- Hangs a gripper's hub under its mounting disc, and keeps it from turning.
- Datum: floor of the hub's pocket. The pocket is 12 mm square with 1.5 mm corners, 5 mm deep and open upward.
- The disc has the same pocket, open downward, with its floor 54 mm above the datum. The two squares are in line.
- Each floor has a 9 mm hole on the axis. There are 15 mm of metal behind the hub's floor and 3 mm behind the disc's.
- An air fitting stands beside the stem, so it should stay under 20 mm across.
- Worst case, a finger hits something: 13 N m of twist and about 20 N m of bending.
- Open to flour and wet cloths, above bread.
- Quantity: 3,000 a year.

Twist must not depend on a tight screw, so each end has a square, 11.95 mm across flats, in its 12 mm pocket. On 15 mm bar the corners keep the bar's own roundness and clear the pocket's radii. With 13 N m, half of each flat presses on its pocket with 13,000 / (4 × 4.7 × 4.5² / 2) = 68 MPa.

The squares are 5.3 mm long in 5 mm pockets. The ends therefore seat on the floors, and the shoulders stay 0.3 mm clear. Left open, these gaps and the pockets' corners, which reach 0.4 mm past the bar, let flour and water in, and the hub's pocket keeps them, above the bread. So once the stem is screwed home, a smooth bead of food-grade silicone closes both joints all round, corners included.

An M8 screw through each 9 mm hole pulls the stem home. The threads are 18 mm deep, enough for standard screw lengths at both ends. Between the squares the bar stays plain: even a groove 1 mm wide and 0.5 mm deep has square corners, which hold flour that a cloth doesn't reach. The weakest section is a square round its thread: bent across the corners, 20 N m gives about 20,000 / 184 = 109 MPa.

Type 303 stainless turns freely and needs no coating over food. It is bright bar, so only the ends and the threads are cut.

The part in build123d (millimetres):

```python
"""Stem. A square at each end carries the torque."""

from build123d import *

EDGE = 0.3
PITCH = {2: 0.4, 2.5: 0.45, 3: 0.5, 4: 0.7, 5: 0.8, 6: 1, 8: 1.25}
BRACKET_TOP = 68
MOUNT, STEM_D, STEM_THREAD = 8, 15, 18
SQUARE = 12
SQUARE_DEPTH = 5
SQUARE_PLAY = 0.05
HUB_HEIGHT = 20
ARM_Z = 6
STEM_LENGTH = BRACKET_TOP - MOUNT - ARM_Z - HUB_HEIGHT / 2 + 2 * SQUARE_DEPTH


def level(z, up=1):
    return Plane((0, 0, z), x_dir=(1, 0, 0), z_dir=(0, 0, up))


def drill_depth(d, thread, pitch=None):
    return thread + 3 * (pitch or PITCH[d])


def section(rows):
    """Half section of a round piece from rows (diameter, z, edge); a positive edge is a chamfer and a negative one a radius."""
    with BuildSketch() as half:
        Polygon(*[(row[0] / 2, row[1]) for row in rows], align=None)
        for d, z, edge in (row for row in rows if len(row) == 3):
            corner = half.vertices().sort_by_distance((d / 2, z, 0))[0]
            chamfer(corner, edge) if edge > 0 else fillet(corner, -edge)
    return Plane.XZ * half.sketch


def holes(face, points, d, depth):
    """Flat-bottomed holes from a face of the piece being built."""
    with Locations(*[face.location * Pos(*p) for p in points]):
        Cylinder(d / 2, depth, align=(Align.CENTER, Align.CENTER, Align.MAX), mode=Mode.SUBTRACT)


def tapped_holes(face, points, d, thread, pitch=None):
    """Blind threads at their major diameter, with the tap drill running on."""
    holes(face, points, d, thread)
    holes(face, points, d - (pitch or PITCH[d]), drill_depth(d, thread, pitch))


STEM_ROWS = [(0, 0), (STEM_D, 0, EDGE), (STEM_D, STEM_LENGTH, EDGE), (0, STEM_LENGTH)]
SQUARE_LENGTH = SQUARE_DEPTH + 0.3  # the ends seat; a bead of silicone closes the gap at the shoulders

with BuildPart() as stem:
    revolve(section(STEM_ROWS), Axis.Z)
    for face in (level(0, -1), level(STEM_LENGTH)):
        tapped_holes(face, [(0, 0)], 8, STEM_THREAD)
        with BuildSketch(face):
            Circle(STEM_D)
            Rectangle(SQUARE - SQUARE_PLAY, SQUARE - SQUARE_PLAY, mode=Mode.SUBTRACT)
        extrude(amount=-SQUARE_LENGTH, mode=Mode.SUBTRACT)

result = stem.part
```
